Two lever arms, one above and one below a helicopter's tail shaft, push the pitch slider together. Only the lower arm is driven, so a tie must make the upper one follow.

- Inner faces of the arms: 40 mm apart and parallel.
- Each arm is 5 mm thick and has a 3.4 mm hole 10.5 mm from the common pivot axis.
- Sideways load from one arm to the other: up to 170 N at the tie.
- The tie swings with the arms, 11° one way and 7° the other, between a fixed post and the slider. It must stay within a 12 mm circle round its holes.
- It must come off with a hex key.
- Outdoor use, 40 a year.

The tie works as a short beam held at both ends: 170 N across 40 mm bends each end with 170 × 20 = 3.4 N m. A loose pin would let the upper arm lag, so the ends need broad, square faces clamped hard against the arms.

A round aluminium post of 7.94 mm, a standard bar size, does this with about 70 MPa in bending and stays well inside the 12 mm circle. It is faced to 40 mm on the lathe, which also makes the ends square and sets the arms parallel. An M3 thread 8 mm deep in each end takes a 12 mm screw through the arm, with 7 mm engaged. Small chamfers keep burrs off the clamped faces.

CAD program (build123d, mm):

```python
"""Fork spacer."""

from build123d import *

UP, DOWN = Vector(0, 0, 1), Vector(0, 0, -1)
CUT = Mode.SUBTRACT
PITCH = {2: 0.4, 2.5: 0.45, 3: 0.5, 4: 0.7, 5: 0.8, 6: 1, 8: 1.25}
LEAD = 0.3  # chamfer round each end of the post
SHIM_T = 0.5
TAIL_CRANK_Z = -19.5
POST_D = 7.938


def eased(*corners, lead=LEAD, sharp=None):
    """A turned profile of (radius, z), counter-clockwise, with a chamfer on each square outer corner but the sharp one."""
    profile = []
    for before, corner, after in zip(corners[-1:] + corners[:-1], corners, corners[1:] + corners[:1]):
        back, ahead = Vector(before) - Vector(corner), Vector(after) - Vector(corner)
        square = abs(back.dot(ahead)) < 1e-6 and back.cross(ahead).Z < 0
        if square and corner != sharp and corner[0] > 0 and min(back.length, ahead.length) > 2 * lead + 0.19:
            profile += [tuple(Vector(corner) + way.normalized() * lead)[:2] for way in (back, ahead)]
        else:
            profile.append(corner)
    return profile


def ring(bore, outside, z0, z1, lead=LEAD):
    return eased((bore / 2, z0), (outside / 2, z0), (outside / 2, z1), (bore / 2, z1), lead=lead)


def turn(profile, at=(0, 0, 0), along=UP, mode=Mode.ADD):
    """Revolves a profile of (radius, z) about an axis."""
    frame = Plane(at, z_dir=along)
    with BuildSketch(Plane(at, x_dir=frame.x_dir, z_dir=-frame.y_dir)) as section:
        Polygon(*profile, align=None)
    revolve(section.sketch, Axis(at, along), mode=mode)


def peg(at, along, d, length, mode=Mode.ADD):
    add(Solid.make_cylinder(d / 2, length, Plane(at, z_dir=along)), mode=mode)


def drill(at, along, d, depth):
    peg(at, along, d, depth, CUT)


def tap(at, along, d, depth):
    """A blind thread; its core hole runs three pitches further."""
    drill(at, along, d, depth)
    drill(at, along, d - PITCH[d], depth + 3 * PITCH[d])


FORK_SPAN = 2 * (SHIM_T - TAIL_CRANK_Z)
length = FORK_SPAN
thread = 3
d = POST_D
depth = 8

with BuildPart() as piece:
    turn(ring(0, d, 0, length))
    if length < 2 * depth + 12:
        drill((0, 0, 0), UP, thread, length)
    else:
        tap((0, 0, 0), UP, thread, depth)
        tap((0, 0, length), DOWN, thread, depth)

result = piece.part
```
